Under the hub of a crop-spraying drone is an open well. Design what closes it from below and carries the power distribution board.

Datum: the hub's underside at the centre, z up, nose at +y. The well's edge is a twelve-sided band about 2.5 mm wide. Its outer sides lie 68.6 mm from the centre toward the arms (0, 60, 120 degrees and so on) and 69.5 mm between them. M3 inserts sit 72 mm out at 30, 150, 210 and 330 degrees. A foam gasket, 2 mm thick, is to be squeezed to 1.4.

The board is 112 mm across, with its underside at z = +3. Its 2.9 mm tapping screws are at (50, 0), (0, 50), (-50, 0) and (0, -20). Four stiff 7 mm leads leave it downward and pass out at the rear through a rubber block 46.8 mm wide, 13.9 high and 8 thick, with its top at z = -1.2.

Spray and rinsing water reach it from below; condensation must get out. Make 2,000 a year.

The part has to be a lid and a bracket at once, so I make it a tray, moulded in PA6-GF30. The board is screwed in on the bench and the whole goes up into the well together.

The tray reaches 17 mm below the hub, or 27 with its drain spout, and has 2 mm walls. That leaves 18 mm between board and floor, in which the stiff leads can turn toward the rear. Four posts, 7 mm at the top, carry the board and have 2.35 mm pilot holes for the tapping screws.

The rim lies 1.4 mm below the hub. Round feet on the four screw ears touch the hub itself, so tightening stops there and the foam keeps its set squeeze. At the rear a notch 46 mm wide at the rim and 13.1 mm deep takes the rubber block. The notch's ends lean 3 degrees, so the block is 0.4 mm larger at each side at the rim and 1.1 mm at the notch's floor, and seals by its own squeeze. A 6 mm hole in the middle of the floor drains what condenses. In a 2 mm hole, surface tension could hold a column of 4 x 0.072 / (9810 x 0.002) = 0.015 m, so water could stand 13 mm deep on the 2 mm floor. The 6 mm hole holds back 5 mm at most, which would stay 13 mm below the board even if all of it stood in the tray. The battery packs and the tank lie under the hole and keep water from coming straight up, but a rinsing jet from the side could slant through so wide a hole and hit the board. So the hole has a spout that reaches 10 mm below the floor; on the bench the tray rests on a block with a hole for it. With the floor that makes a bore 12 mm long and 6 mm wide, a little wider at the top so that its core draws, through which only water steeper than 63 degrees has a straight way, and there packs and tank are in its path. Whether splashes still reach the board must be tried with a hose before the tray is released.

The part in CadQuery (millimetres):

```python
"""Well cover. A tray under the well; its origin lies on the hub's underside, where its four feet stop the gasket's squeeze."""

import math
import cadquery as cq

ARMS = range(1, 7)
ARM_STEP = 60
DRAFT = 1
RIB_DRAFT = 0.6
CLEAR = {3: 3.4, 4: 4.5, 5: 5.1}
HUB_BOTTOM = -42
WELL_R = 67
SIDE_RIB = 20
WELL_SCREW_R, WELL_SCREW_ANGLES = 72, (30, 150, 210, 330)
GASKET_T = 1.4
COVER_DEPTH, COVER_WALL, COVER_EAR = 17, 2, 4
LEAD_NOTCH = 23
DRAIN_D, DRAIN_SPOUT = 6, 10
PDB_Z = -39
PDB_SCREWS = ((50, 0), (0, 50), (-50, 0), (0, -20))


def sin(angle):
    return math.sin(math.radians(angle))


def cos(angle):
    return math.cos(math.radians(angle))


def tan(angle):
    return math.tan(math.radians(angle))


def turn(points, angle):
    """Plane points turned about the origin."""
    return [(x * cos(angle) - y * sin(angle), x * sin(angle) + y * cos(angle)) for x, y in points]


def polar(radius, angle):
    return radius * cos(angle), radius * sin(angle)


def pegs(d, z0, z1, places=((0, 0),), draft=0):
    """Round extrusions that narrow by their draft from z0 to z1."""
    length = abs(z1 - z0)
    foot, way = cq.Vector(0, 0, z0), cq.Vector(0, 0, math.copysign(1, z1 - z0))
    if draft:
        peg = cq.Solid.makeCone(d / 2, d / 2 - length * tan(draft), length, foot, way)
    else:
        peg = cq.Solid.makeCylinder(d / 2, length, foot, way)
    return cq.Workplane("XY").pushPoints(places).eachpoint(lambda loc: peg.moved(loc))


def ring_plan(radius, half_side):
    return [p for n in ARMS for p in turn([(radius, -half_side), (radius, half_side)], ARM_STEP * n)]


def dished(plan, z0, z1, corner, radius):
    """A drafted body, or a pocket's room, with the edges at its floor z1 rounded."""
    profile = cq.Sketch().polygon([*plan, plan[0]]).vertices().fillet(corner)
    return (
        cq.Workplane("XY", origin=(0, 0, z0))
        .placeSketch(profile)
        .extrude(z1 - z0, taper=DRAFT)
        .faces("<Z")
        .edges()
        .fillet(radius)
    )


WELL_SCREWS = [polar(WELL_SCREW_R, a) for a in WELL_SCREW_ANGLES]
WELL_PLAN, NOTCH_FLOOR = ring_plan(WELL_R + 1, SIDE_RIB), COVER_WALL - COVER_DEPTH + 0.5
# the ring's sides meet at 30 degrees, so each half side shortens by tan(15) of the wall
ROOM_PLAN = ring_plan(WELL_R + 1 - COVER_WALL, SIDE_RIB - COVER_WALL * tan(ARM_STEP / 4))

rim, floor = -GASKET_T, COVER_WALL - COVER_DEPTH

cover = dished(WELL_PLAN, rim, -COVER_DEPTH, 6, COVER_WALL)

ear_in, ear_out = WELL_R - 2, WELL_SCREW_R + 5
ear = (
    cq.Workplane("XY", origin=((ear_in + ear_out) / 2, 0, rim))
    .placeSketch(cq.Sketch().rect(ear_out - ear_in, 12).vertices().fillet(2))
    .extrude(-COVER_EAR - rim, taper=DRAFT)
)
for a in WELL_SCREW_ANGLES:
    cover = cover.union(ear.rotate((0, 0, 0), (0, 0, 1), a))

cover = cover.cut(dished(ROOM_PLAN, rim, floor, 4, COVER_WALL / 2))

cover = (
    cover.union(pegs(6, rim, 0, WELL_SCREWS, DRAFT))
    .union(pegs(7, PDB_Z - HUB_BOTTOM, floor, PDB_SCREWS, -DRAFT))
    .cut(pegs(2.35, PDB_Z - HUB_BOTTOM, floor + 2, PDB_SCREWS, RIB_DRAFT))
    .cut(pegs(CLEAR[3], 0, -COVER_EAR, WELL_SCREWS))
)

lead_way = (
    cq.Workplane("XY", origin=(0, -WELL_R, rim))
    .rect(2 * LEAD_NOTCH, 16)
    .extrude(NOTCH_FLOOR - rim, taper=3)
)
cover = cover.cut(lead_way)

cover = cover.union(pegs(DRAIN_D + 2 * COVER_WALL, floor - 1, -COVER_DEPTH - DRAIN_SPOUT, draft=DRAFT))  # spout, against slanting jets
cover = cover.cut(pegs(DRAIN_D, -COVER_DEPTH - DRAIN_SPOUT, floor, draft=-RIB_DRAFT))  # drain

result = cover
```
